Cables enter the drawer of our fibre panel through this wall, which rides with the drawer. x is from the centre, z from the housing's underside.

The drawer's floor is at z 3, its sides are at x ±205.6 inside, and the wall may rise to z 41.4. Fixed stops on the housing hang down to z 35.6 between x 183 and 202 on each side; the wall must pass them when the drawer is taken out.

It needs four entries for M20 or PG13.5 glands, in pairs about x ±162.5, where the cable ties are. Two more, at x ±78, must pass plugs bundled to 70 x 25 mm, and let a cable be laid in from above. Each is closed by a plate 102 x 38 mm with M3 screws 92 apart, level with the wall's top.

A stop catch sits on the front face at x ±199, with a 4 mm peg at z 19 and a 2.9 mm screw at z 25. Each pushes back with 25 N. Volume: 4,000 a year, powder coated after joining.

Flat outlines and three folds suit laser cutting and a brake, in 1.0 mm DC01. A foot and two end flanges, each 12 mm wide, give room for spot welds to the drawer's floor and sides.

The upper corners are cut down to z 34.8 from x 181 outward. That passes the housing's stops with 0.8 mm below and 2 mm beside them.

Gland holes are 20.8 mm, because 80 µm of powder on the edge leaves 20.6. They lie at x 147 and 178 on each side, with 10 mm of steel between them.

The large inlets are 80 x 34 mm and open at the top, so a cable drops in with its plugs on. Their corners are R8. Beside each, two 4.2 mm holes take clinch nuts for the closing plate. Each catch has a 4.2 mm hole for its peg and a 3.4 mm hole for its screw.

The part in CadQuery (millimetres):

```python
"""Rear wall."""

import cadquery as cq

HEIGHT = 43.6
T = 1.0  # housing, drawer and blank plates
M3_CLEAR = 3.4
CLINCH_D = 4.2
WELD_LAP = 12  # flanges that are spot welded
PEG_HOLE = CLINCH_D
COVER_X = 211
STOP_X = 192.5
STOP_W = 19
STOP_H = 8
BASE_X = COVER_X - T
RUNNER_T = 2
RUNNER_FOOT = 1
SIDE_PLAY = 0.4
TOP_GAP = 1.2
DRAWER_X, DRAWER_Z, DRAWER_TOP = BASE_X - T - SIDE_PLAY - RUNNER_T, T + RUNNER_FOOT, HEIGHT - T - TOP_GAP
FLOOR, INSIDE_X = DRAWER_Z + T, DRAWER_X - T
REAR_Y = 238
FOOT_X, END_Z = INSIDE_X - 3 * T, FLOOR + 3 * T
PASS_X, PASS_Z = STOP_X - STOP_W / 2 - 2, HEIGHT - STOP_H - 0.8  # its upper corners pass under the housing's stops
GLAND_D, GLAND_XS, GLAND_Z = 20.8, (147, 178), 20  # for M20 and PG13.5 glands, with room for powder
INLET_X, INLET_W, INLET_H, INLET_R = 78, 80, 34, 8  # open at the top, so that a cable with its plugs is laid in
BLANK_H = 38
BLANK_HOLES = 92
BLANK_Z = DRAWER_TOP - BLANK_H / 2
CATCH_X = 199
CATCH_PEG_Z = 19
CATCH_SCREW_Z = 25

# Its foot and its ends are spot welded to the drawer
foot = (
    cq.Workplane("YZ")
    .moveTo(REAR_Y - WELD_LAP, FLOOR)
    .lineTo(REAR_Y - 2 * T, FLOOR)
    .tangentArcPoint((REAR_Y, FLOOR + 2 * T), relative=False)
    .lineTo(REAR_Y, DRAWER_TOP)
    .lineTo(REAR_Y - T, DRAWER_TOP)
    .lineTo(REAR_Y - T, FLOOR + 2 * T)
    .tangentArcPoint((REAR_Y - 2 * T, FLOOR + T), relative=False)
    .lineTo(REAR_Y - WELD_LAP, FLOOR + T)
    .close()
    .extrude(FOOT_X)
)
end = (
    cq.Workplane("XY", origin=(0, 0, END_Z))
    .moveTo(INSIDE_X, REAR_Y - WELD_LAP)
    .lineTo(INSIDE_X, REAR_Y - 2 * T)
    .tangentArcPoint((INSIDE_X - 2 * T, REAR_Y), relative=False)
    .lineTo(FOOT_X, REAR_Y)
    .lineTo(FOOT_X, REAR_Y - T)
    .lineTo(INSIDE_X - 2 * T, REAR_Y - T)
    .tangentArcPoint((INSIDE_X - T, REAR_Y - 2 * T), relative=False)
    .lineTo(INSIDE_X - T, REAR_Y - WELD_LAP)
    .close()
    .extrude(PASS_Z - END_Z)
)

rear = cq.Workplane("XZ", origin=(0, REAR_Y, 0))
blank_xs = (INLET_X - BLANK_HOLES / 2, INLET_X + BLANK_HOLES / 2)
wall = (
    foot.union(end)
    .cut(rear.moveTo(PASS_X, PASS_Z).rect(INSIDE_X - PASS_X, DRAWER_TOP - PASS_Z, centered=False).extrude(T))
    .cut(rear.moveTo(INLET_X, DRAWER_TOP - INLET_H / 2).rect(INLET_W, INLET_H).extrude(T))
    .cut(rear.pushPoints([(x, BLANK_Z) for x in blank_xs]).circle(CLINCH_D / 2).extrude(T))
    .cut(rear.pushPoints([(x, GLAND_Z) for x in GLAND_XS]).circle(GLAND_D / 2).extrude(T))
    .cut(rear.moveTo(CATCH_X, CATCH_PEG_Z).circle(PEG_HOLE / 2).extrude(T))
    .cut(rear.moveTo(CATCH_X, CATCH_SCREW_Z).circle(M3_CLEAR / 2).extrude(T))
)

# The inlet's lower corners and its mouth
wall = (
    wall.edges("|Y")
    .edges(
        cq.selectors.BoxSelector(
            (INLET_X - INLET_W / 2 - 1, REAR_Y - T, 0),
            (INLET_X + INLET_W / 2 + 1, REAR_Y, HEIGHT),
        )
    )
    .fillet(INLET_R)
)

result = wall.mirror("YZ", union=True)
```
